This part holds the middle of a 60 mm square crossbar that carries suction cups and a pane of up to 600 kg, and it sits on a rotating hub plate 180 mm wide. The bar slides in from the side. A 16 mm cross pin, 44 mm to one side of the middle, must carry the load when the bar is turned upright and tries to slide out, about 6.5 kN with the frame. An M10 screw from below, 44 mm to the other side, presses out the play, and an M10 eye bolt for slinging goes in opposite it, on top. Four M12 bolt heads on the hub plate lie 70 mm to each side and 52 mm above and below the hub's axis and must stay within reach of a spanner. The sleeve's middle lies 1 mm below that axis. Outdoor use; 60 a year.

The bar is square, so a square tube round it also stops it from twisting. I saw 190 mm from 70 mm tube with 4.5 mm walls. That leaves 61 mm inside, 0.5 mm of play at each side of the bar. This is enough to slide it in after plating only if nothing stands in the bore, and the weld seam inside ordinary square tube can take up the whole 1 mm. The tube must therefore be bought with its inner seam removed, and each length tried on a piece of the bar before it is sawn. The sleeve's flanks stand at least 16 mm from the hub bolts' axes, which leaves room for a socket on their heads.

The 16 mm pin hole runs through both walls and is reamed, because the pin alone holds the upright bar. The pressure is 6,500 / (2 x 4.5 x 16) = 45 MPa, low for S355. The clamp screw only presses the bar against the opposite wall, so a loose screw means rattle and not a dropped pane.

A 4.5 mm wall is too thin for a good M10 thread. The two holes for the screw and the eye bolt are therefore 11 mm clearance holes, with weld nuts outside. The sleeve is welded to the hub plate and zinc plated with it.

The model, in build123d:

```python
"""Centre sleeve."""

from build123d import *

CLEAR = {3: 3.4, 4: 4.5, 5: 5.5, 6: 6.6, 8: 9, 10: 11, 12: 13.5}  # clearance holes, ISO 273
SMALL_PIN = 16
BIG_SLEEVE = 70
SLEEVE_WALL = 4.5
CENTRE_SLEEVE_LENGTH = 190
EYE_BOLT_Y = -44
CLAMP_BOLT_Y = -44
CROSSBAR_PIN_Y = 44


def at(point, way, across=None):
    """A place whose z axis points that way."""
    return Location(Plane(origin=point, x_dir=across, z_dir=way))


def drill(d, depth, way, *points):
    """Holes from these points, against the way that the face looks."""
    with Locations(*[at(p, way) for p in points]):
        Cylinder(d / 2, depth, align=(Align.CENTER, Align.CENTER, Align.MAX), mode=Mode.SUBTRACT)


def square_tube(size, wall):
    RectangleRounded(size, size, 2 * wall)
    RectangleRounded(size - 2 * wall, size - 2 * wall, wall, mode=Mode.SUBTRACT)


Z = Vector(0, 0, 1)

with BuildPart() as sleeve:
    with BuildSketch(Plane.XZ):
        square_tube(BIG_SLEEVE, SLEEVE_WALL)
    extrude(amount=CENTRE_SLEEVE_LENGTH / 2, both=True)
    drill(CLEAR[10], SLEEVE_WALL, Z, (0, EYE_BOLT_Y, BIG_SLEEVE / 2))
    drill(CLEAR[10], SLEEVE_WALL, -Z, (0, CLAMP_BOLT_Y, -BIG_SLEEVE / 2))
    drill(SMALL_PIN, BIG_SLEEVE, Z, (0, CROSSBAR_PIN_Y, BIG_SLEEVE / 2))

result = sleeve.part
```
